- Front left leg of a wooden dining chair. It stands on polished stone, in rooms dry in winter and damp in summer.
- Datum: a point on the floor, on the chair's centreline; x to the right as one faces the chair, y back, z up, in mm.
- Seat: a 46 thick pine plank, underside at z = 404, grain along y. Its through socket is a 6° cone, 17 across at the sitting surface, where the axis passes (-149, -75, 440).
- Foot: the axis meets the floor at (-271, -145, 0).
- Side stretcher: a 15.9 round tenon, whose axis meets the leg's at (-236, -124, 128) and runs toward (-202, 235, 152).
- A wedge 16.7 wide, tapering from 1.6 to 5 over 45, is driven in from above to lock the leg when the chair is lifted.
- Load: up to 550 N upward at the foot, when the chair stands on two legs.
- The shop turns up to 300 long and also routs. 200 a year.

Maple suits a slim leg that must bend without breaking. With no help from the stretcher, 550 N acts on a lever of 129 mm at the seat. That is 71 Nm on the 21 mm root, or 78 MPa, against about 109 at which maple breaks.

The tenon has the socket's 6° cone and no shoulder, so weight seats it tighter. A 2.5 mm kerf, 30 mm deep, takes the wedge. It runs from side to side, so the wedge spreads the tenon along the seat's grain and does not split the plank.

At the stretcher the leg swells to 39.5 mm. The 16 mm socket is 25 deep and leaves about 10 mm of wood behind its drill point. Between seat and swell run two vases, rings, a cove and a ball, with necks near 20 mm.

The leg is about 460 mm long, too long for the lathe, so it is routed round. Top and foot are left long and cut flush and level after gluing, because a taper's depth varies.

The part in FreeCAD (millimetres):

```python
"""Front left leg, drawn on its own axis: the origin is at its upper ring, z runs down to the foot and x out to the side."""

import FreeCAD as App
import Part
from FreeCAD import Vector
from math import radians, tan

SEAT_HEIGHT = 450
SADDLE = [
    [(0, 184, 2), (45, 183, 2), (88, 176, 2), (122, 157, 2), (142, 129, 2), (154, 103, 2), (177, 94, 2), (207, 93, 2), (245, 93, 2)],
    [(0, 158, -11), (40, 157, -11), (76, 151, -11), (104, 136, -11), (123, 112, -11), (141, 85, -9), (169, 72, -7), (204, 69, -6), (245, 69, -6)],
    [(0, 118, -19), (33, 117, -19.5), (62, 112, -20), (86, 101, -19.5), (107, 82, -18), (130, 58, -15), (162, 43, -12), (200, 38, -11), (245, 38, -11)],
    [(0, 55, -21), (27, 54, -21.5), (54, 51, -22), (79, 44, -21), (103, 32, -19), (130, 17, -15.5), (162, 5, -11.5), (200, -1, -8), (245, -2, -7)],
    [(0, -25, -15), (24, -25, -16.5), (50, -26, -18), (77, -28, -18), (104, -32, -16), (132, -38, -12.5), (163, -44, -8.5), (200, -48, -4.5), (245, -50, -2)],
    [(0, -90, -10), (22, -90, -12.5), (48, -90, -15.5), (76, -90, -16), (104, -91, -14.5), (133, -92, -11.5), (164, -94, -8), (200, -96, -4.5), (245, -97, -2)],
    [(0, -138, -10), (21, -138, -14), (47, -138, -19), (75, -138, -21), (104, -138, -20), (133, -138, -17), (164, -138, -13), (200, -138, -8), (245, -138, -4)],
    [(0, -175, -14), (20, -175, -19), (46, -175, -26), (75, -175, -29), (104, -175, -28), (133, -175, -25), (164, -175, -20), (200, -175, -14), (245, -175, -8)]]
GLUE_PLAY, END_CHAMFER, DRILL_POINT = 0.1, 1, 118  # off each plain tenon's diameter, round its end, and the cone in which it bottoms
TAPER, TAPER_END, TAPER_PLAY = 6, 17, 0.02  # included angle, small end and glue film of the leg and post sockets
TRIM_STOCK = 8  # tapered tenons are made this much too long, and are cut flush after the glue-up
KERF, KERF_DEEP = 2.5, 30  # sawn into each tapered tenon, across the seat's grain
STRETCHER_HOLE = 16
STRETCHER_DEEP = 25
LEG_NECK, LEG_SWELL, SWELL_D = -76, 200, 39.5
LEG_RUNS = [[(-57, 26), (-42, 32), (-28, 34.5), (-14, 31.5), (-4.5, 22)],  # upper vase
            [(0, 30.5), (4.5, 23)],  # ring
            [(12, 20), (25, 20), (40, 24.5), (55, 35.5), (72, 40), (87, 35.5), (98, 23)],  # long vase
            [(103, 33), (107.5, 25)], [(112.5, 19.5), (117.5, 23), (120, 29)], [(122, 30)],  # ring, cove, fillet
            [(127, 36.5), (136, 39.5), (145, 36.5), (151, 29)], [(154, 32)],  # ball
            [(175, 35), (LEG_SWELL, SWELL_D), (230, 33), (260, 27.5), (300, 25.5), (345, 24.5), (390, 24)]]  # swell and foot
LEGS = {"front": ((183, -94, 319), 15.5, -9), "rear": ((146, 163, 330), 17.5, 22)}  # right upper ring, splay, rake
POINT = tan(radians(90 - DRILL_POINT / 2))
SEATING = (END_CHAMFER + GLUE_PLAY / 2) * POINT  # a socket's wall ends this far short of the tenon that bottoms in it
LEFT = -1
Z = Vector(0, 0, 1)


def both(half):
    """The points of a half outline and of its mirror image, from left to right."""
    return [(-p[0], *p[1:]) for p in half[:0:-1]] + half


def saddle():
    """The carved top of the seat."""
    ribs = []
    for rib in SADDLE:
        points = [Vector(*p) + Z * SEAT_HEIGHT for p in both(rib)]
        curve = Part.BSplineCurve()
        curve.interpolate(Points=points, Parameters=[float(i) for i in range(len(points))])
        ribs.append(Part.Wire([curve.toShape()]))
    return Part.makeLoft(ribs, False, False, False, 8).Faces[0].Surface


def frame(origin, along, side):
    """A turning's frame: z along it and x to the side, so that a wedge lies across the seat's grain."""
    out = Vector(side, 0, 0)
    return App.Placement(origin, App.Rotation(out, along.cross(out), along, "ZXY"))


def leg_frame(row, side):
    """A leg in the chair."""
    (x, y, z), splay, rake = LEGS[row]
    along = Vector(side * tan(radians(splay)), tan(radians(rake)), -1).normalize()
    return frame(Vector(side * x, y, z), along, side)


def swell(row, side):
    return leg_frame(row, side).multVec(Vector(0, 0, LEG_SWELL))


def bulb(side):
    return (swell("front", side) + swell("rear", side)) * 0.5


def trim(place, point, normal):
    """The plane, in a turning's own frame, in which it is cut flush with a surface."""
    origin = place.inverse().multVec(point)
    normal = place.Rotation.inverted().multVec(normal)
    return App.Placement(origin, App.Rotation(Z, normal if normal.z > 0 else normal * -1))


def leg_top(row, side):
    place, seat = leg_frame(row, side), saddle()
    axis = Part.LineSegment(place.Base, place.multVec(Vector(0, 0, -SEAT_HEIGHT)))
    hit = axis.intersectCS(seat)[0][0]
    point = Vector(hit.X, hit.Y, hit.Z)
    return trim(place, point, seat.normal(*seat.parameter(point)))


def leg_foot(row, side):
    place = leg_frame(row, side)
    along = place.Rotation.multVec(Z)
    point = place.Base - along * (place.Base.z / along.z)
    return trim(place, point, Z)


def taper(end, z):
    """The diameter at z of a tapered socket whose small end lies in the plane end."""
    return TAPER_END + 2 * (z - end.Base.z) * tan(radians(TAPER / 2))


def leg_socket(row, side):
    """The floor of the stretcher's socket in the swell, in the frame of the leg."""
    centre = Vector(0, 0, LEG_SWELL)
    toward = (leg_frame(row, side).inverse().multVec(bulb(side)) - centre).normalize()
    return App.Placement(centre + toward * (SWELL_D / 2 - STRETCHER_DEEP), App.Rotation(Z, toward))


def turn(edges):
    """The solid turned about z from a closed outline."""
    return Part.Face(Part.Wire(edges)).revolve(Vector(0, 0, 0), Z, 360)


def bore(floor, d, deep):
    """What the drill takes out for a blind socket."""
    outline = [(0, SEATING - d / 2 * POINT), (d / 2, SEATING), (d / 2, deep + d / 2), (0, deep + d / 2)]
    points = [Vector(x, 0, z) for x, z in outline]
    socket = turn(Part.makePolygon(points + points[:1]).Edges)
    socket.Placement = floor
    return socket


def kerf(end):
    """What the saw takes out of a tapered tenon."""
    corner = end.Base - Vector(TAPER_END, KERF / 2, KERF_DEEP)
    return Part.makeBox(2 * TAPER_END, KERF, 2 * KERF_DEEP, corner)


def waste(end, z):
    """A block on the plane end, from z up, to be cut off."""
    block = Part.makeBox(100, 100, 100, Vector(-50, -50, z))
    block.Placement = end
    return block


def profile(start, runs):
    first = Vector(0, 0, start[0])
    last = Vector(start[1] / 2, 0, start[0])
    edges = [Part.makeLine(first, last)]
    for run in runs:
        points = [last] + [Vector(d / 2, 0, z) for z, d in run]
        if len(run) > 1:
            curve = Part.BSplineCurve()
            curve.interpolate(points)
            edges.append(curve.toShape())
        else:
            edges.append(Part.makeLine(*points))
        last = points[-1]
    centre = Vector(0, 0, last.z)
    return edges + [Part.makeLine(last, centre), Part.makeLine(centre, first)]


def tapered(end, neck, runs):
    """A tapered tenon, long enough to be trimmed, and the runs after it."""
    tip, root = [(z, taper(end, z) - TAPER_PLAY) for z in (end.Base.z - TRIM_STOCK, neck)]
    return profile(tip, [[root], *runs])


row = "front"
side = LEFT
top, foot = leg_top(row, side), leg_foot(row, side)

result = turn(tapered(top, LEG_NECK, LEG_RUNS))
result = result.cut(waste(top, -100))
result = result.cut(waste(foot, 0))
result = result.cut(kerf(top))
result = result.cut(bore(leg_socket(row, side), STRETCHER_HOLE, STRETCHER_DEEP))
Part.show(result)
```
